- The hub's half of a folding joint in a drone's arm. The outer arm hangs down 90° when folded.
- Datum: the joint's face, on the arm's centre line; inward is toward the hub.
- A carbon tube, 34 mm in diameter with a 30 mm bore, comes from the hub and ends 12.5 mm inward.
- The hinge pin is 5 x 26 mm, level, in the plane of the face and 16 mm below the centre line. The outer half turns on it with a tongue 9.9 mm wide, whose flat underside lies 5.3 mm below the pin. Beside the tongue, from 4 mm below the centre line down, the outer half starts only 8.5 mm past the face.
- A hand-turned ring with an M48 x 1.5 inside thread locks the joint. Home, its thread covers 4 to 19 mm inward. Past the face its bore is 46 mm.
- Three cables pass through the middle, in a bundle of about 12 mm. The plug on their end, 20 x 9 mm with round ends, is drawn through first.
- Load: 64 N m at full thrust, which presses the upper faces together.
- Grit, and daily folding. 1,800 a year.

The joint sees 64 N m. Between the pin and the top of the face that is a pull of about 64 / 0.038 = 1.7 kN on the pin, and the thread is worked daily. I turn the sleeve from 7075 and hard anodise it against grit.

The tube is bonded in a socket of 34.1 mm, 37 mm deep, and two rivets back up the glue. The thread stands proud of the 42 mm body at the joint, 18 mm long. The cable bore is 21 mm, so that the plug passes, with eased ends.

Two ears reach 5 mm past the face and hold the pin, which is pressed in. The slot between them is 10.1 mm wide. Its floor lies 5.3 mm behind the pin, so the tongue's flat underside lands on it at exactly 90° and the joint needs no other stop. A flat under the thread, 23 mm below the centre line, keeps the folded arm off the threads.

The slot opens into the cable bore, and the cables bend over its edges there each time the arm folds. Left sharp, these edges would chafe through the insulation, so the floor's edge and both sides' are broken by at least 0.5 mm, before the sleeve is anodised.

CAD program (FreeCAD, mm):

```python
"""Fixed sleeve. The origin lies on the joint's face, on the arm's centre line; z runs outward, and y is up."""

import FreeCAD as App
import Part
from FreeCAD import Vector

PRESS = 0.02  # a pressed pin's hole is reamed so much under size
SPAR_SEAT = 34.1
THREAD_D = 48
FIXED_START = -49
FIXED_OUT = [(20.5, FIXED_START), (21, -48.5), (21, -18), (22.8, -18), (24, -16.8), (24, -1.2), (22.8, 0), (22.8, 5)]
FIXED_IN = [(17.5, FIXED_START), (SPAR_SEAT / 2, -48.5), (SPAR_SEAT / 2, -12), (15, -12), (10.5, -7.5), (10.5, -1), (11, 0), (11, 5)]
HINGE_DROP = 16
HINGE_D = 5
EAR_R = 5
EAR_ROUND = 4
SLOT_W = 10.1
SLOT_DEPTH = 5.3
EDGE_BREAK = 0.5  # the cables bend over the slot's edges in their bore
SLOT_MOUTH = [(SLOT_W / 2, -12), (SLOT_W / 2, -10.4), (7.5, -6)]  # right half of the slot's outline there, which widens toward the cables
STOP_DROP, STOP_RELIEF = 23, 3  # a flat keeps the folded arm's tongue off the thread
RIVET_HOLE = 4.1
FIXED_RIVET_Z = -42


def outline(points):
    """A closed outline as a face."""
    return Part.Face(Part.makePolygon([*points, points[0]]))


def half_section(outside, inside=None):
    """What a turned piece is revolved from."""
    inside = inside or [(0, outside[0][1]), (0, outside[-1][1])]
    return outline([Vector(r, 0, z) for r, z in [*outside, *inside[::-1]]])


part = half_section(FIXED_OUT, FIXED_IN).revolve(Vector(0, 0, 0), Vector(0, 0, 1), 360)

# all beyond the joint face but the ears
ears = Part.makeBox(2 * THREAD_D, 2 * EAR_R, 2 * EAR_R, Vector(-THREAD_D, -HINGE_DROP - EAR_R, -EAR_R))
ears = ears.makeFillet(EAR_ROUND, [e for e in ears.Edges if e.BoundBox.XLength > THREAD_D])
spare = Part.makeBox(2 * THREAD_D, 2 * THREAD_D, 2 * EAR_R, Vector(-THREAD_D, -THREAD_D, 0)).cut(ears)
part = part.cut(spare)

slot = Part.makeBox(SLOT_W, 2 * HINGE_DROP, 20, Vector(-SLOT_W / 2, -2 * HINGE_DROP, -SLOT_DEPTH))
part = part.cut(slot)

# breaks the slot's edges where it opens into the cable bore
bore_r = FIXED_IN[5][0]
edge_break = half_section([
    (bore_r - EDGE_BREAK, -SLOT_DEPTH - 2 * EDGE_BREAK),
    (bore_r + EDGE_BREAK, -SLOT_DEPTH),
    (14, -SLOT_DEPTH),
    (14, EAR_R),
]).revolve(Vector(0, 0, 0), Vector(0, 0, 1), 360)
mouth = outline([Vector(x, y, -THREAD_D) for x, y in [*SLOT_MOUTH, *[(-x, y) for x, y in SLOT_MOUTH[::-1]]]])
part = part.cut(edge_break.common(mouth.extrude(Vector(0, 0, 2 * THREAD_D))))

stop = Part.makeBox(THREAD_D, 2, 20, Vector(-THREAD_D / 2, -STOP_DROP - 2, -SLOT_DEPTH - STOP_RELIEF))
part = part.cut(stop)

hinge_hole = Part.makeCylinder((HINGE_D - PRESS) / 2, 2 * THREAD_D, Vector(-THREAD_D, -HINGE_DROP, 0), Vector(1, 0, 0))
part = part.cut(hinge_hole)

rivet_hole = Part.makeCylinder(RIVET_HOLE / 2, 2 * THREAD_D, Vector(0, -THREAD_D, FIXED_RIVET_Z), Vector(0, 1, 0))
part = part.cut(rivet_hole)

result = part.removeSplitter()
Part.show(result)
```
